Children change the three AAA cells in this toy's controller, but only with a screwdriver, and the screw must never come loose from the door. Design that door.

Datum: outer face of the closed door z = 0, middle of the box x = y = 0. The opening is 61.2 by 35.2, with a ledge at z = 1.5 along its sides. The end wall at +x has two windows, 4.4 wide, at y = ±5.5, from z = 1.4 to 3.3; its inner face is at x = 30.5. At the other end a metal M2 thread sits at x = -25.8, y = 0, its face at z = 3.4. Cells up to 10.5 across lie at y = -11, 0 and 11 with their axes at z = 7.1, so they nearly touch the door. The middle one ends at x = -20.3, short of the screw, and the ribs that hold the cells' contacts come down to z = 3 at both ends.

The box stands upright in a card pocket, and nothing may stick out of its face. Make it for 20,000 boxes a year.

One screw has to do, so the other end hooks in. Two lugs, 4 wide and 1.3 thick, enter the end wall's windows by about 1.4 mm when the door is tilted in. They lie between the cells, where the round cases leave room for them.

The plate is 60.6 by 34.8 and 1.5 thick, moulded in ABS with 2° of draft. The largest cell then clears its inner face by 7.1 - 5.25 - 1.5 = 0.35 mm, so no ribs are possible under the cells.

A plate of 1.5 can't sink a screw head, so a cup 7.2 across rises to z = 3 at the screw. Its seat, 1.7 deep, hides a head 1.6 high. The cup ends 0.4 before the metal thread. That gap takes a thin washer that grips the screw's thread and keeps it in the door.

The part in FreeCAD (millimetres):

```python
"""Battery door."""

import math

import FreeCAD as App
import Part
from FreeCAD import Vector

PLAY = 0.1  # added to the radius of the screw's hole, and taken off that of its head's seat
DRAFT = 1
LEAD_IN = 0.3
DOOR_L = 60.6
DOOR_W = 34.8
DOOR_T = 1.5
LUG_W, LUG_T, LUG_OUT, LUG_ROOT = 4, 1.3, 1.6, 2.5
DOOR_SCREW_X = -25.8
DOOR_SCREW_D = 2
DOOR_CUP_D, DOOR_CUP_H, DOOR_SEAT = 7.2, 3, 1.7
CELL_PITCH = 11
CUP_BORE = 4.8

SLOPE = math.tan(math.radians(2 * DRAFT))


def rounded_rectangle(length, width, radius, z):
    x, y = length / 2, width / 2
    cx, cy = x - radius, y - radius
    up = Vector(0, 0, 1)
    return Part.Wire([
        Part.makeLine(Vector(x, -cy, z), Vector(x, cy, z)),
        Part.makeCircle(radius, Vector(cx, cy, z), up, 0, 90),
        Part.makeLine(Vector(cx, y, z), Vector(-cx, y, z)),
        Part.makeCircle(radius, Vector(-cx, cy, z), up, 90, 180),
        Part.makeLine(Vector(-x, cy, z), Vector(-x, -cy, z)),
        Part.makeCircle(radius, Vector(-cx, -cy, z), up, 180, 270),
        Part.makeLine(Vector(-cx, -y, z), Vector(cx, -y, z)),
        Part.makeCircle(radius, Vector(cx, -cy, z), up, 270, 360),
    ])


def rectangle(x0, x1, y0, y1, z):
    return Part.makePolygon([
        Vector(x0, y0, z), Vector(x1, y0, z), Vector(x1, y1, z), Vector(x0, y1, z), Vector(x0, y0, z),
    ])


inset = DOOR_T * SLOPE
door = Part.makeLoft([
    rounded_rectangle(DOOR_L - 2 * inset, DOOR_W - 2 * inset, 1 - inset, 0),
    rounded_rectangle(DOOR_L, DOOR_W, 1, DOOR_T),
], True, True)

# Two lugs, which lie between the cells, hook into the case's end wall.
inset = LUG_T * SLOPE
x0, x1 = DOOR_L / 2 - LUG_ROOT, DOOR_L / 2 + LUG_OUT
lugs = []
for y in (-CELL_PITCH / 2, CELL_PITCH / 2):
    y0, y1 = y - LUG_W / 2, y + LUG_W / 2
    lugs.append(Part.makeLoft([
        rectangle(x0, x1, y0, y1, DOOR_T),
        rectangle(x0 + inset, x1 - inset, y0 + inset, y1 - inset, DOOR_T + LUG_T),
    ], True, True))
door = door.multiFuse(lugs).removeSplitter()
tips = [e for e in door.Edges
        if abs(e.CenterOfMass.z - DOOR_T - LUG_T) < 0.01 and e.CenterOfMass.x > DOOR_L / 2]
door = door.makeChamfer(LEAD_IN, tips)

# The screw's head sinks into a cup.
cup_h = DOOR_CUP_H - DOOR_T
cup = Part.makeCone(DOOR_CUP_D / 2, DOOR_CUP_D / 2 - cup_h * SLOPE, cup_h, Vector(DOOR_SCREW_X, 0, DOOR_T))
door = door.fuse(cup).removeSplitter()
seat = Part.makeCylinder(CUP_BORE / 2 - PLAY, DOOR_SEAT, Vector(DOOR_SCREW_X, 0, 0))
hole = Part.makeCylinder(DOOR_SCREW_D / 2 + PLAY, DOOR_CUP_H + 1, Vector(DOOR_SCREW_X, 0, 0))
door = door.cut(seat.fuse(hole))

result = door
Part.show(result)
```
